- Closes the top of a pallet shuttle between its two lifting beams, and keeps hands and debris out of the drives.
- Datum: x and y from the cart's centre, z from the rail ledge.
- It rests at z = 127 on the end walls' flanges (M4 threads at y = −511, x = 0, ±263, −131 and 162; at y = 511, x = 0, ±131 and ±263), on two cross members at y = ±336 to ±370, whose tops end at x = ±238, and on the battery tray's flanges (M4 at x = 15 and 283, y = 0 and ±205).
- A sagging pallet may come down to z = 131.
- The battery's lid, 249 × 455 mm at x = 149, lifts out through it.
- Four pallet sensors look up through 34 × 11 mm windows: at y = −509, x = −98 and 129; at y = 509, x = ±98.
- The beams move at x = ±298 and beyond.
- Wanted: 300 a year, in a dry warehouse.

Only 4 mm lies between the supports and the lowest pallet, and that has to hold the sheet, its screw heads and some clearance. I take 2.5 mm, which leaves 1.5. The screws are countersunk M4, flush with the top, since any raised head would use up the rest.

DC01 sheet folds cleanly and takes powder coat well. The panel is laser cut as a flat blank of about 605 × 1,054 mm and measures 588 × 1,054 mm once folded, 4 mm clear of each beam. The long edge away from the battery runs free between the end walls. Both long edges are folded down by 13 mm, which stiffens them and leaves no sharp edge beside the moving beams.

The lid's opening is 252 × 458 mm, a gap of 1.5 mm all round. The sensor windows are cut at the walls' size.

Sixteen screws hold it: five along each end, placed beside the sensors, and six along the battery opening, where the large cut-out weakens the sheet most.

The model, in build123d:

```python
"""Cover. The top face is z = 0."""

from build123d import *

LENGTH = 1070
END_Y = LENGTH / 2
EYE_IN = 26
EYE_SLOT = (34, 11)
NEAR_EYES, FAR_EYES = (-98, 129), (-98, 98)
COVER_W, COVER_L, COVER_T, COVER_LIP = 588, 1054, 2.5, 13
COVER_SCREW_IN, COVER_SCREW_X, COVER_SCREW_BESIDE = 24, 263, 33
HATCH_X = 149
HATCH_SIZE = (249, 455)
HATCH_GAP = 1.5
TRAY_SCREW_X, TRAY_SCREW_Y = 134, (-205, 0, 205)
SUNK_HOLE = {3: 3.4, 4: 5.5, 6: 6.6, 8: 9, 10: 11, 12: 13.5}
SUNK_HEAD = 2.24
SIDES = (-1, 1)


def mirrored(half):
    return half + [(-x, y) for x, y in reversed(half)]


def cover_screws(eyes):
    """x of the cover's screws along one end wall."""
    return [-COVER_SCREW_X, eyes[0] - COVER_SCREW_BESIDE, 0, eyes[1] + COVER_SCREW_BESIDE, COVER_SCREW_X]


def folded(line, t, radius=None):
    """Section of a sheet t thick that lies to the right of line; the inside radius of its bends is t unless given."""
    radius = radius or t
    points = [Vector(p) for p in line]
    ways = [(b - a).normalized() for a, b in zip(points, points[1:])]
    rights = [Vector(w.Y, -w.X) * t for w in ways]
    mitres = [(a + b) / (1 + a.dot(b) / t ** 2) for a, b in zip(rights, rights[1:])]
    back = [p + shift for p, shift in zip(points, [rights[0], *mitres, rights[-1]])]
    with BuildSketch() as section:
        Polygon(*[(p.X, p.Y) for p in back + points[::-1]], align=None)
        for i in range(1, len(points) - 1):
            inside, outside = (points[i], back[i]) if ways[i - 1].cross(ways[i]).Z > 0 else (back[i], points[i])
            fillet(section.vertices().sort_by_distance(inside)[0], radius)
            fillet(section.vertices().sort_by_distance(outside)[0], radius + t)
    return section.sketch


def profile(*points):
    """Half section of a round piece, from (diameter, z), to revolve about z."""
    with BuildSketch(Plane.XZ) as section:
        with BuildLine():
            Polyline(*[(d / 2, z) for d, z in points], close=True)
        make_face()
    return section.sketch


def countersunk(d, depth, hole=None):
    """The hole for an ISO 10642 screw, down from z = 0."""
    head, hole = SUNK_HEAD * d, hole or SUNK_HOLE[d]
    with BuildPart() as sink:
        revolve(profile((0, 0), (head, 0), (hole, (hole - head) / 2), (hole, -depth), (0, -depth)), Axis.Z)
    return sink.part


EYES = [(x, EYE_IN - END_Y) for x in NEAR_EYES] + [(-x, END_Y - EYE_IN) for x in FAR_EYES]
TRAY_TOP_SCREWS = [(HATCH_X + s * TRAY_SCREW_X, y) for s in SIDES for y in TRAY_SCREW_Y]
COVER_SCREWS = ([(x, COVER_SCREW_IN - END_Y) for x in cover_screws(NEAR_EYES)]
                + [(-x, END_Y - COVER_SCREW_IN) for x in cover_screws(FAR_EYES)] + TRAY_TOP_SCREWS)

with BuildPart() as cover:
    with BuildSketch(Plane.XZ):
        add(folded(mirrored([(-COVER_W / 2, -COVER_LIP), (-COVER_W / 2, 0)]), COVER_T))
    extrude(amount=COVER_L / 2, both=True)
    with BuildSketch():
        with Locations((HATCH_X, 0)):
            RectangleRounded(HATCH_SIZE[0] + 2 * HATCH_GAP, HATCH_SIZE[1] + 2 * HATCH_GAP, 2)
        with Locations(*EYES):
            RectangleRounded(*EYE_SLOT, 1.5)
    extrude(amount=-COVER_T, mode=Mode.SUBTRACT)
    with Locations(*COVER_SCREWS):
        add(countersunk(4, COVER_T), mode=Mode.SUBTRACT)

result = cover.part
```
